Design the link between shoulder and elbow of a 12 kg welding robot. Datum: the shoulder axis and the robot's middle plane, arm upright, y to the left, z up, sizes in mm.

The shoulder reducer's output face is at y −44: 128 across, twelve M10 on a 100 circle. The elbow reducer's is at z 614, y −84: 100 across, nine M8 on a 74 circle. Both reducers lie to the left of the arm, and their fixed flanges, 189 and 159 across, turn close beside it. Each output face has one 8 mm dowel on its bolt circle and, inside the screws, an O-ring of 2.5 mm cord, 70 in bore at the shoulder and 50 at the elbow. The screw heads bear on steel rings 4 thick, 122 and 94 across, which spread their load over the casting.

The arm holds three stop posts, 25 in diameter and sunk 52. One stands 157 above the shoulder axis; two stand 107 from the elbow axis, at 165° and 206.5° forward from straight up. All stand out to the left, from sockets that open at y −20 at the shoulder and y −62 at the elbow. A 25 mm cable bundle climbs the right face, with clamps at z 275 and 420 and a standing clamp at z 88. An M6 screw on the same face, 24 forward of the middle line at z 345, earths the arm.

With an axis at zero, a 6 mm gauge pin enters both the arm and its neighbour: for the shoulder 17 behind the middle line at z 124, for the elbow 42 in front of it at z 705.

Peak torque is 1,500 N m at the shoulder and 600 N m at the elbow. Yearly need: 1,000.

Stiffness at low mass decides this link, so it is a hollow box, sand cast in A356-T6.

Near mid-length the box is about 125 mm deep and 86 mm wide, round a core of 108 × 63 mm. A plain box of that size has a section modulus of 118,000 mm³; draft and rounded corners leave about 106,000 mm³, so 1,500 N m gives some 14 MPa. The walls could be thinner for strength, but not for stiffness or easy pouring.

The core is carried through two holes in the inner face, later bored to 46 mm. They lie on the middle line, where bending stress is least.

Each reducer bolts on through a 16 mm floor, with the screws put in from the right. Round each reducer a skirt hides the flange bolts; it clears the flanges by 3 mm at the shoulder and 2 mm at the elbow.

Solid pillars cross the box at the stop posts, so that each socket has metal round its full depth. Flats milled into the right face take the cable clamps.

The model, in FreeCAD:

```python
"""Lower arm. J2 is the shoulder, J3 the elbow."""

import math
import FreeCAD as App
import Part
from FreeCAD import Vector

ARM_LENGTH = 614
DRAFT, STOCK, LEAD = 1.5, 3, 0.5
PITCH = {3: 0.5, 4: 0.7, 5: 0.8, 6: 1, 8: 1.25, 10: 1.5, 12: 1, 34: 1.5, 55: 1}  # fine from M12 on
CLEAR = {3: 3.4, 4: 4.5, 5: 5.5, 6: 6.6, 8: 9, 10: 11}
J2_REDUCER = dict(carrier=128, pilot=160, flange=189, flange_to=42, bolt_pcd=100, bolt_count=12, bolt_size=10, seal=70)  # RV-80N class
J3_REDUCER = dict(carrier=100, pilot=130, flange=159, flange_to=38, bolt_pcd=74, bolt_count=9, bolt_size=8, seal=50)  # RV-42N class
FACE_GROOVE = 1.9
CARRIER_DOWEL = (8, 16)
STOP_D = 25
STOP_SUNK = 52
STOP_PAD_D = 32
J2_STOP_R, J3_STOP_R = 157, 107
ZERO_PIN = 6
J2_ZERO_XZ = (-17, 124)
J3_ZERO_XZ = (42, 91)
J2_Y = -44
ARM_PARTING, LOWER_HUB_R, UPPER_HUB_R = -54, 112, 91
ARM_WAIST = [(68, 190), (60, 462)]  # half depth, height
ARM_OUTER = [(-66, -130, 0), (-66, 0, 60), (-112, 135, 120), (-130, 250, 400), (-134, 535, 30), (-110, 585, 40), (-110, 730, 0)]  # y, z, radius
ARM_INNER = [(-32, -130, 0), (-32, 150, 400), (-46, 330, 400), (-46, 730, 0)]
CORE_HOLE_D, CORE_HOLE_Z = 46, (255, 385)
ARM_CLAMP_X, ARM_CLAMP_Y, ARM_CLAMP_Z = -16, -128, (275, 420)
ARM_EARTH = Vector(24, -134.5, 345)
ARM_PADS = [(53, -124, 177), (47, -136, 505)]
J2_BUFFERS, J3_BUFFERS = [(J2_STOP_R, 0)], [(J3_STOP_R, 165), (J3_STOP_R, 206.5)]  # radius, angle from the arm's line
J2_BUFFER_Y, J3_BUFFER_Y = -20, -62
J3_Y = -84
ARM_CLAMP_SPAN = 41
FORE = Vector(1, 0, 0)
LEFT = Vector(0, 1, 0)
RIGHT = Vector(0, -1, 0)


def polar(radius, angle):
    return radius * math.cos(math.radians(angle)), radius * math.sin(math.radians(angle))


def on_carrier(carrier, unit, angle):
    """A point on the carrier's bolt circle."""
    u, v = polar(unit["bolt_pcd"] / 2, angle)
    return carrier + Vector(u, 0, -v)


def circle_of(carrier, unit):
    return [on_carrier(carrier, unit, 360 * k / unit["bolt_count"]) for k in range(unit["bolt_count"])]


def carrier_dowel(carrier, unit):
    """Midway between the first two bolts."""
    return on_carrier(carrier, unit, 180 / unit["bolt_count"])


J2_CARRIER, J3_CARRIER = Vector(0, J2_Y, 0), Vector(0, J3_Y, ARM_LENGTH)
ARM_CLAMPS = [Vector(ARM_CLAMP_X, ARM_CLAMP_Y, z) for z in ARM_CLAMP_Z]
HUB_POSTS = Vector(0, -94, 88)
ARM_BUFFERS = [Vector(polar(r, a)[1], y, z + polar(r, a)[0])
               for y, z, some in ((J2_BUFFER_Y, 0, J2_BUFFERS), (J3_BUFFER_Y, ARM_LENGTH, J3_BUFFERS)) for r, a in some]


def outline(corners):
    """A wire round a polygon with rounded corners, each (point, radius); a corner without a radius is sharp."""
    arcs = []
    for k, (here, *radius) in enumerate(corners):
        if not any(radius):
            arcs.append([here])
            continue
        back, ahead = [(corners[(k + step) % len(corners)][0] - here).normalize() for step in (-1, 1)]
        half = back.getAngle(ahead) / 2
        run, sag = radius[0] / math.tan(half), radius[0] / math.sin(half) - radius[0]
        arcs.append([here + back * run, here + (back + ahead).normalize() * sag, here + ahead * run])
    edges = []
    for arc, following in zip(arcs, arcs[1:] + arcs[:1]):
        if len(arc) == 3:
            edges.append(Part.Arc(*arc).toShape())
        if (following[0] - arc[-1]).Length > 1e-6:
            edges.append(Part.makeLine(arc[-1], following[0]))
    return Part.Wire(edges)


def band(y, wheels):
    """A band laid anticlockwise round circles (x, z, radius); it passes inside those with a negative radius."""
    normals = []
    for (u, v, r), (u2, v2, r2) in zip(wheels, wheels[1:] + wheels[:1]):
        normals.append(math.degrees(math.atan2(v2 - v, u2 - u) - math.acos((r - r2) / math.hypot(u2 - u, v2 - v))))
    arcs = []
    for k, (u, v, r) in enumerate(wheels):
        sweep = (normals[k] - normals[k - 1]) % 360 - (360 if r < 0 else 0)
        around = [polar(r, normals[k - 1] + sweep * part) for part in (0, 0.5, 1)]
        arcs.append([Vector(u + du, y, v + dv) for du, dv in around])
    edges = []
    for arc, following in zip(arcs, arcs[1:] + arcs[:1]):
        edges += [Part.Arc(*arc).toShape(), Part.makeLine(arc[-1], following[0])]
    return Part.Wire(edges)


def spin(corners, at, way):
    """Revolves corners (radius, height, rounding) about an axis through a point."""
    profile = outline([(at + FORE * r + way * h, *edge) for r, h, *edge in corners])
    return Part.Face(profile).revolve(at, way, 360)


def slab(y, wheels, way, depth, edge=0):
    """A drafted extrusion from the parting, with its far edge rounded."""
    far = y + way.y * depth
    inset = depth * math.tan(math.radians(DRAFT))
    part = Part.makeLoft([band(y, wheels), band(far, [(u, v, r - inset) for u, v, r in wheels])], True, True)
    if edge:
        part = part.makeFillet(edge, [e for e in part.Edges if abs(e.CenterOfMass.y - far) < 1e-3])
    return part


def boss(at, way, d, height, edge=3):
    """A round drafted pad whose top lies at a point."""
    return spin([(0, -height), (d / 2 + height / 20, -height), (d / 2, 0, edge), (0, 0)], at, way)


def blend(solid, radius):
    """Rounds the inside corners of a casting as far as it is built."""
    corners = []
    for edge in solid.Edges:
        middle = edge.valueAt((edge.FirstParameter + edge.LastParameter) / 2)
        pair = [face.normalAt(*face.Surface.parameter(middle)) for face in solid.ancestorsOfType(edge, Part.Face)]
        if math.degrees(pair[0].getAngle(pair[-1])) > 15:
            if solid.isInside(middle + (pair[0] - pair[-1]).normalize() * 0.2, 1e-6, False):
                corners.append(edge)
    return solid.makeFillet(radius, corners)


def recess(way, floors, d, height):
    """Round clearances and spot faces, given by their floors."""
    return [Part.makeCylinder(d / 2, height, at, way) for at in floors]


def seal_groove(way, mouth, bore):
    """For an O-ring in a face: squeezed by a quarter, it fills three quarters."""
    r = (bore + 6.8) / 2
    return [spin([(bore / 2, 0), (r, 0), (r, -FACE_GROOVE), (bore / 2, -FACE_GROOVE)], mouth, way)]


def seat(way, mouth, d, depth, lead=LEAD):
    """An H7 bore with a lead-in."""
    r = d / 2
    return [spin([(0, 0), (r + lead, 0), (r, -lead), (r, -depth), (0, -depth)], mouth, way)]


def drilled(way, mouths, d, depth):
    return [Part.makeCylinder(d / 2, depth, at, way * -1) for at in mouths]


def reamed(way, mouths, d, depth):
    r, lead = d / 2, 0.3
    point = r * math.tan(math.radians(20))
    wall = [(r + lead, 0), (r, -lead), (r, -depth), (r - 0.1, -depth), (r - 0.1, -depth - 1)]
    return [spin([(0, 0), *wall, (0, -depth - 1 - point)], at, way) for at in mouths]


def tapped(way, mouths, size, depth):
    r, drill_depth = size / 2, depth + 3 * PITCH[size]
    core = r - PITCH[size] / 2
    wall = [(r, 0), (r, -depth), (core, -depth), (core, -drill_depth)]
    return [spin([(0, 0), *wall, (0, -drill_depth)], at, way) for at in mouths]


def clamp_screws(at):
    return [at + FORE * (side * ARM_CLAMP_SPAN / 2) for side in (1, -1)]


J2_FACE = J2_Y + J2_REDUCER["flange_to"]
J3_FACE = J3_Y + J3_REDUCER["flange_to"]
HUB_FLOOR, J2_BOSS_Y, J3_TAB_HALF = 16, J2_BUFFER_Y + 2, 7
CORE_PLUGS = [Vector(0, y, z) for y, z in zip((-45, -49), CORE_HOLE_Z)]
LOWER_ARM_CUTS = [
    # J2 skirt, flange room, case room and carrier seat
    recess(LEFT, [Vector(0, J2_FACE - 2, 0)], 240, 12),
    recess(LEFT, [Vector(0, J2_Y + 14, 0)], J2_REDUCER["flange"] + 6, 26),
    recess(LEFT, [Vector(0, J2_Y + 2, 0)], J2_REDUCER["pilot"] + 6, 12),
    seat(LEFT, Vector(0, J2_Y + 2, 0), J2_REDUCER["carrier"], 2),
    # J3 skirt, flange room, case room and carrier seat
    recess(LEFT, [Vector(0, J3_FACE - 2, ARM_LENGTH)], 186, 4),
    recess(LEFT, [Vector(0, J3_Y + 15, ARM_LENGTH)], J3_REDUCER["flange"] + 4, 21),
    recess(LEFT, [Vector(0, J3_Y + 2, ARM_LENGTH)], J3_REDUCER["pilot"] + 6, 13),
    seat(LEFT, Vector(0, J3_Y + 2, ARM_LENGTH), J3_REDUCER["carrier"], 2),
    # Carrier O-rings and dowels
    *[cut for unit, carrier in ((J2_REDUCER, J2_CARRIER), (J3_REDUCER, J3_CARRIER)) for cut in (
        seal_groove(LEFT, carrier, unit["seal"]),
        reamed(LEFT, [carrier_dowel(carrier, unit)], CARRIER_DOWEL[0] - 0.02, CARRIER_DOWEL[1] / 2))],
    # Plug faces and core holes
    *[cut for at in CORE_PLUGS for cut in (recess(LEFT, [at], CORE_HOLE_D + 10, 9), seat(LEFT, at, CORE_HOLE_D, 14))],
    recess(RIGHT, [Vector(0, J2_Y - HUB_FLOOR, 0)], 124, 32),  # J2 bolt face
    recess(RIGHT, [Vector(0, J3_Y - HUB_FLOOR, ARM_LENGTH)], 96, 24),  # J3 bolt face
    recess(RIGHT, ARM_CLAMPS, 56, 8),  # clamp faces
    recess(RIGHT, [HUB_POSTS], 54, 16),  # post faces
    recess(RIGHT, [ARM_EARTH], 20, 4),  # left bare of paint
    drilled(LEFT, circle_of(J2_CARRIER, J2_REDUCER), CLEAR[J2_REDUCER["bolt_size"]], HUB_FLOOR + 1),  # J2 carrier bolts
    drilled(LEFT, circle_of(J3_CARRIER, J3_REDUCER), CLEAR[J3_REDUCER["bolt_size"]], HUB_FLOOR + 1),  # J3 carrier bolts
    tapped(RIGHT, [at for place in [*ARM_CLAMPS, HUB_POSTS] for at in clamp_screws(place)], 5, 14),  # clamp screws
    tapped(RIGHT, [ARM_EARTH], 6, 18),  # earth screw
    # Buffer faces and stop sockets
    recess(LEFT, ARM_BUFFERS, STOP_PAD_D + 3, 18),
    *[seat(LEFT, at, STOP_D, STOP_SUNK) for at in ARM_BUFFERS],
    reamed(LEFT, [Vector(J2_ZERO_XZ[0], J2_BOSS_Y, J2_ZERO_XZ[1])], ZERO_PIN, 12),  # J2 zero
    reamed(LEFT, [Vector(J3_ZERO_XZ[0], ARM_PARTING + J3_TAB_HALF, ARM_LENGTH + J3_ZERO_XZ[1])], ZERO_PIN, 2 * J3_TAB_HALF + 1),  # J3 zero
    tapped(RIGHT, [Vector(10, -133, z - 12) for z in CORE_HOLE_Z], 8, 20),  # for a user's cable guides
]


def arm_half(way, face, edge):
    """The side outline drawn from the parting, and trimmed by that side's face."""
    (low_half, low_z), (high_half, high_z) = ARM_WAIST
    waist = [(low_half + 300, low_z, -300), (high_half + 250, high_z, -250)]
    wheels = [(0, 0, LOWER_HUB_R), *waist, (0, ARM_LENGTH, UPPER_HUB_R), *[(-x, z, r) for x, z, r in waist[::-1]]]
    beyond = ARM_PARTING - 10 * way.y
    side = [*face, (beyond, face[-1][1]), (beyond, face[0][1])]
    trim = Part.Face(outline([(Vector(-150, y, z), *radius) for y, z, *radius in side])).extrude(FORE * 300)
    half = slab(ARM_PARTING, wheels, way, 90).common(trim).Solids[0]
    edges = []
    for skin in half.Faces:
        u1, u2, v1, v2 = skin.ParameterRange
        if skin.normalAt((u1 + u2) / 2, (v1 + v2) / 2).y * way.y > 0.5:
            edges += skin.Edges
    return half.makeFillet(edge, [e for e in edges if sum(e.isSame(other) for other in edges) == 1])


def lower_arm_body():
    body = arm_half(RIGHT, ARM_OUTER, 11).fuse(arm_half(LEFT, ARM_INNER, 6))
    body = body.fuse(boss(Vector(0, J2_FACE - 2 + STOCK, 0), LEFT, 2 * LOWER_HUB_R - 8, 42, 2)).removeSplitter()
    body = blend(body.Solids[0], 8)
    # The boss of J2's stop post, webbed to the skirt, and the tab on the crown for J3's zero pin
    added = [slab(ARM_PARTING, [(0, 90, 38), (0, J2_STOP_R, 26)], LEFT, J2_BOSS_Y - ARM_PARTING, 3)]
    x, z = J3_ZERO_XZ
    tab = [(0.8 * x, ARM_LENGTH + 0.8 * z, 18), (x, ARM_LENGTH + z, 9)]
    added += [slab(ARM_PARTING, tab, way, J3_TAB_HALF, 2) for way in (LEFT, RIGHT)]
    # A swelling keeps the wall round J3's rear stop socket
    x, _, z = ARM_BUFFERS[2]
    swelling = [(x, z, 25), (x + 12, z, 30)]
    added += [slab(ARM_PARTING, swelling, way, depth, 3) for way, depth in ((LEFT, 6), (RIGHT, 68))]
    added.append(boss(ARM_EARTH + RIGHT * 2, RIGHT, 17, 10, 1))
    # Two low pads at the front edge of the outer face
    for x, y, z in ARM_PADS:
        u, v = 22 / 2 - 8, 46 / 2 - 8
        pad = [(x - u, z - v, 8), (x + u, z - v, 8), (x + u, z + v, 8), (x - u, z + v, 8)]
        added.append(slab(y + 18, pad, RIGHT, 18, 3))
    for piece in added:
        body = body.fuse(piece)
    body = body.removeSplitter()
    return body.cut(spin([(0, J2_Y + 5), (79, J2_Y + 5, 3), (80, J2_Y + 17, 3), (93, J2_Y + 17, 3), (95, 5), (0, 5)], Vector(0, 0, 0), LEFT))


def upper_hub_room():
    return spin([(0, J3_Y + 5), (64, J3_Y + 5, 3), (65, J3_Y + 18, 3), (77, J3_Y + 18, 3), (79, -40), (0, -40)], Vector(0, 0, ARM_LENGTH), LEFT)


def lower_arm_room():
    """The beam's core, carried through two holes in the inner face"""
    rows = [(104, 72, -80, -52), (124, 68, -84, -50), (150, 63, -104, -46), (250, 59, -118, -51), (380, 54, -119, -56), (480, 51, -122, -62), (522, 54, -122, -78)]  # z, half depth, sides
    sections = []
    for z, half, outer, inner in rows:
        corners = [(-half, outer), (half, outer), (half, inner), (-half, inner)]
        sections.append(outline([(Vector(x, y, z), 10) for x, y in corners]))
    room = Part.makeLoft(sections, True, True)
    ends = (rows[0][0], rows[-1][0])
    room = room.makeFillet(5, [e for e in room.Edges if min(abs(e.CenterOfMass.z - z) for z in ends) < 1e-3])
    for _, _, z in CORE_PLUGS:
        room = room.fuse(Part.makeCylinder(CORE_HOLE_D / 2 - STOCK, 40, Vector(0, -70, z), LEFT))
    for x, _, z in ARM_BUFFERS:  # a pillar from wall to wall takes each stop post
        room = room.cut(Part.makeCylinder(23, 100, Vector(x, -130, z), LEFT))
    x, _, z = ARM_BUFFERS[1]  # this one is joined to the front wall
    return room.cut(Part.makeBox(40, 100, 40, Vector(x, -130, z - 20)))


def lower_arm_casting():
    return lower_arm_body().cut(lower_arm_room()).cut(upper_hub_room())


part = lower_arm_casting()
for tools in LOWER_ARM_CUTS:
    for tool in tools:
        part = part.cut(tool)

result = part.removeSplitter()
Part.show(result)
```
